- In a small robot's torso, joins chest to pelvis at the back and carries the controller.
- Datum: midway between the hip axes; x right, z up, in mm. The part's front face lies at y −17.
- Chest frame and pelvis: M3 threads at x ±28, z 120.5 and z 40. The pelvis's bend ends at z 33 and the chest's begins at z 127.5.
- Controller: four M3 screws at x ±19, z 83.5 and 122.5; its near face lies at y −23.
- Rear cover, 1 mm sheet: its waist ends in tongues at x ±36, z 47 to 57 on the right and 47 to 63 on the left, which need holding sideways. A thumb pushes the left one inward with up to 30 N.
- Supply leads pass through in a grommet for a 14 mm hole at x 0, z 71.
- Servo leads arrive in bundles 5 mm wide, supply leads in one of 6.2; a tug must not reach their plugs.
- 200 a year.

All the neighbours meet one plane, so this stays a flat blank of 1.5 mm aluminium 5052, laser cut with no bends. It is 69 mm wide and runs from z 33 to 127.5, between the two neighbours' bends.

The cover's tongues lie outside that width. Two ears widen the plate to 80 mm there, each with a slot 0.6 mm larger than its tongue. A thumb's push on the left side bears on the slot's inner edge, with the whole plate behind it in its own plane.

Four 4.2 mm holes take pressed standoffs for the controller, so its screws go in from behind and nobody has to hold a nut. The leads are tied to the plate itself: five pairs of 2 × 3.6 mm slots let a cable tie pass round each bundle. Two pairs hold leg leads, two hold arm leads and one holds the supply pair, and a tug ends there.

The model, in CadQuery:

```python
"""Back plate. Joins chest frame and pelvis and carries the controller; its two ears prop the cover's waist"""

import cadquery as cq

T = 1.5
T_COVER = 1.0
M3_CLEAR = 3.4
CLINCH_HOLE = 4.2
LEG_FORK_H = 30
CHEST_TOP = 130.5
CORE_REAR = -17
CORE_SCREW_X, BACK_X = 28, 34.5
CORE_SCREW_Z = (LEG_FORK_H + 10, CHEST_TOP - 10)
WAIST_X = 36.5
TONGUE_Z, TONGUE_PLAY, EAR_X, EAR_Z = {1: (47, 57), -1: (47, 63)}, 0.6, 40, (44, 66.5)  # the waist's flanges end in slots of the back plate
BOARD_Z = 103
BOARD_HOLES = (38, 39)
GROMMET_Z = 71
GROMMET = (14, 10, 18, 2)
LOOM, LOOM_SLOT, LEG_LOOM_AT, ARM_LOOM_AT = (5, 3.4), (2, 3.6), (8, 52), {1: (28, 64), -1: (28, 73)}  # ties that take the pull off the plugs
POWER_LOOM = (6.2, 3.2)
POWER_LOOM_AT = (-27.5, 63.5)
BOARD_SCREWS = [(a * BOARD_HOLES[0] / 2, b * BOARD_HOLES[1] / 2) for a in (1, -1) for b in (1, -1)]
CORE_SCREWS = [(a * CORE_SCREW_X, z) for z in CORE_SCREW_Z for a in (1, -1)]
LOOM_TIES = [((s * x, z), turn) for s in (1, -1) for (x, z), turn in ((LEG_LOOM_AT, 0), (ARM_LOOM_AT[s], 90))]


def at_y(y):
    """Workplane with coordinates (x, z)."""
    return cq.Workplane("XZ", origin=(0, y, 0))


def tie_slots(at, turn, width):
    """The pair of slots for a tie around a loom of this width."""
    return (
        at_y(CORE_REAR)
        .center(*at)
        .transformed(rotate=(0, 0, turn))
        .rarray(width + LOOM_SLOT[0], 1, 2, 1)
        .rect(*LOOM_SLOT)
        .extrude(T)
    )


half = [
    (BACK_X, LEG_FORK_H + 2 * T),
    (BACK_X, EAR_Z[0]),
    (EAR_X, EAR_Z[0]),
    (EAR_X, EAR_Z[1]),
    (BACK_X, EAR_Z[1]),
    (BACK_X, CHEST_TOP - 2 * T),
]
part = (
    at_y(CORE_REAR)
    .polyline(half + [(-x, z) for x, z in half[::-1]])
    .close()
    .extrude(T)
)
part = part.edges("|Y and (not (<X or >X or <Z or >Z))").fillet(1)
part = part.edges("|Y and (<X or >X)").fillet(2)
part = part.edges("|Y and (<Z or >Z)").fillet(3)

for s, (z0, z1) in TONGUE_Z.items():
    part = part.cut(
        at_y(CORE_REAR)
        .center(s * (WAIST_X - T_COVER / 2), (z0 + z1) / 2)
        .rect(T_COVER + TONGUE_PLAY, z1 - z0 + TONGUE_PLAY)
        .extrude(T)
    )

part = part.cut(at_y(CORE_REAR).pushPoints(CORE_SCREWS).circle(M3_CLEAR / 2).extrude(T))
part = part.cut(
    at_y(CORE_REAR)
    .pushPoints([(x, BOARD_Z + z) for x, z in BOARD_SCREWS])
    .circle(CLINCH_HOLE / 2)
    .extrude(T)
)
part = part.cut(at_y(CORE_REAR).center(0, GROMMET_Z).circle(GROMMET[0] / 2).extrude(T))

for at, turn in LOOM_TIES:
    part = part.cut(tie_slots(at, turn, LOOM[0]))
part = part.cut(tie_slots(POWER_LOOM_AT, 0, POWER_LOOM[0]))

result = part
```
